At the tip of a spraying drone's boom, a level tube has to carry an upright rod with the nozzle on it. This block joins them. Datum: the point where the rod's axis crosses the tube's axis.

- Boom: 16 mm tube, bonded with 0.1 mm of adhesive all round. It comes in from one side only and must reach past the rod's axis.
- Rod: 8 mm bar from below, its top 13 mm under the datum. It must slide out for replacement and be locked by an M3 × 6 set screw that doesn't stand out.
- An 8 mm hose runs down to the nozzle beside the block's foot, its centre 15.5 mm from the rod's axis. They mustn't rub.
- The rod and what it carries weigh about 50 g.
- Spray, residue, knocks.
- 300 a year.

The hose decides the diameter. Its near side is 11.5 mm from the rod's axis, so a round block of 22 mm clears it by 0.5 mm. That is also about the least that will hold a 16.2 mm cross bore. The bore stops 6 mm past the axis, where 0.9 mm of wall is left at its corners; 1.5 mm deeper would break through.

A round body suits the lathe: bar is turned, faced and bored 8.05 mm from below for the rod, then only the cross bore and a threaded hole remain. The block reaches 12 mm above the datum and 33 mm below, so 20 mm of rod is held, with 4.9 mm of solid metal between the two bores.

The M3 thread sits at 21.5 mm down, on the outer side, and its screw ends 1 mm below the surface. Two grooves, 3 mm wide and 1.5 mm deep, run round the body above and below it. The outer rims at top and foot have 1 mm chamfers; bores and grooves have none. 6061 machines well and resists corrosion.

CAD program (CadQuery, mm):

```python
"""Boom end."""

import cadquery as cq

SLIP = 0.05  # play of the rod in its bore, on the diameter
BOND = 0.2  # play of a bonded tube or plug
BOOM_D = 16
END_D, END_TOP, END_FOOT, END_SEAT, END_GROOVES, END_KEY_Z = 22, 12, -33, 6, (-16, -27), -21.5
ROD_D = 8
ROD_TOP = -13

END_GROOVE = (3, 1.5)

end = (
    cq.Workplane("XY", origin=(0, 0, END_FOOT))
    .circle(END_D / 2)
    .extrude(END_TOP - END_FOOT)
    .edges("%CIRCLE")
    .chamfer(1)
)

for z in END_GROOVES:
    groove = (
        cq.Workplane("XY", origin=(0, 0, z))
        .circle(END_D / 2)
        .circle(END_D / 2 - END_GROOVE[1])
        .extrude(END_GROOVE[0] / 2, both=True)
    )
    end = end.cut(groove)

boom = cq.Workplane("YZ", origin=(END_SEAT, 0, 0)).circle((BOOM_D + BOND) / 2).extrude(-END_D)
rod = (
    cq.Workplane("XY", origin=(0, 0, END_FOOT))
    .circle((ROD_D + SLIP) / 2)
    .extrude(ROD_TOP - END_FOOT)
)
key = cq.Workplane("YZ", origin=(0, 0, END_KEY_Z)).circle(3 / 2).extrude(END_D)

result = end.cut(boom).cut(rod).cut(key)
```
